A hand lever with a cam locks each arm of a folding quadcopter, and this part lies between the cam and the aluminium plate; 1,200 a year, outdoors. Take the M5 stud's axis at the plate's face as datum, x along the lever. The plate is 3.5 mm thick and has a round-ended slot 7.26 mm wide from x = -3.6 to 7.4. The shut cam rests 2.0 mm above the plate on a flat 3.5 mm long, pressing with 280 N through two cheeks that lie 3 to 7 mm either side of the middle. Between the cheeks is a 6 mm slot. A 9 mm cross pin passes 10.96 mm above the plate when the lever is shut, and sinks to 10.07 mm as it opens. The lever swings 90° and must not swivel about the stud.

The cam slides under load each time the lever is closed, so I want a dry, slippery material that spares the aluminium. The flat touches on 3.5 x 8 = 28 mm², and 280 N makes 10 MPa, which acetal bears.

The disc is 2 mm thick, as the gap asks, and 16 mm across so that both cheeks land fully on it. Two features keep the lever straight. Below, a key 7.2 mm wide and 2 mm deep sits in the plate's slot with 0.06 mm of play. Above, a guide 5.9 mm wide stands in the lever's slot with 0.05 mm each side. It rises 3.5 mm over the disc, to 5.5 mm above the plate, and lies about 1 mm under the cross pin while the lever is shut. With the lever open the pin's axis is only 10.07 - 5.5 = 4.57 mm above the guide's top. The guide starts 1.6 mm beside that axis, so the gap is √(1.6² + 4.57²) - 4.5 = 0.34 mm, and the pin still clears.

The stud passes a 5.2 mm hole. Key, rim and hole are milled first. The piece is then held by its rim while the cam's face is cut round the guide.

CAD program (FreeCAD, mm):

```python
"""Cam washer. From the plate's face, x along the arm."""

import FreeCAD as App
import Part
from FreeCAD import Vector

LEAD_IN = 0.4
M5_CLEAR = 5.2
CAM_WASHER_D, CAM_WASHER_T = 16, 2
KEY_X = (-3.6, 7.4)
KEY_W = 7.2
KEY_H = 2
GUIDE_X, GUIDE_H, GUIDE_PLAY = (1.6, 7), 3.5, 0.1  # a guide on it stands in the lever's slot and keeps the lever in line
LEVER_SLOT = 6


def strip(a, b, width):
    """A flat bar with round ends, from centre to centre."""
    along = (b - a).normalize() * (width / 2)
    side = Vector(-along.y, along.x, 0)
    return Part.Face(Part.Wire([
        Part.LineSegment(a - side, b - side).toShape(),
        Part.Arc(b - side, b + along, b + side).toShape(),
        Part.LineSegment(b + side, a + side).toShape(),
        Part.Arc(a + side, a - along, a - side).toShape(),
    ]))


def washer_key():
    bar = strip(Vector(KEY_X[0] + KEY_W / 2, 0, -KEY_H), Vector(KEY_X[1] - KEY_W / 2, 0, -KEY_H), KEY_W)
    key = bar.extrude(Vector(0, 0, KEY_H))
    return key.makeChamfer(LEAD_IN, [e for e in key.Edges if abs(e.CenterOfMass.z + KEY_H) < 0.001])


def washer_guide():
    width = LEVER_SLOT - GUIDE_PLAY
    guide = Part.makeBox(GUIDE_X[1] - GUIDE_X[0], width, GUIDE_H, Vector(GUIDE_X[0], -width / 2, CAM_WASHER_T))
    for x, r in ((GUIDE_X[0], 0.2), (GUIDE_X[1], 1)):
        corners = [
            e for e in guide.Edges
            if abs(e.CenterOfMass.x - x) < 0.001
            and abs(e.CenterOfMass.z - CAM_WASHER_T - GUIDE_H / 2) < 0.001
            and abs(abs(e.CenterOfMass.y) - width / 2) < 0.001
        ]
        guide = guide.makeFillet(r, corners)
    return guide


key, guide = washer_key(), washer_guide()
washer = Part.makeCylinder(CAM_WASHER_D / 2, CAM_WASHER_T)
washer = washer.fuse(key).fuse(guide)
washer = washer.cut(Part.makeCylinder(M5_CLEAR / 2, 4 * GUIDE_H, Vector(0, 0, -2 * GUIDE_H)))

result = washer.removeSplitter()
Part.show(result)
```
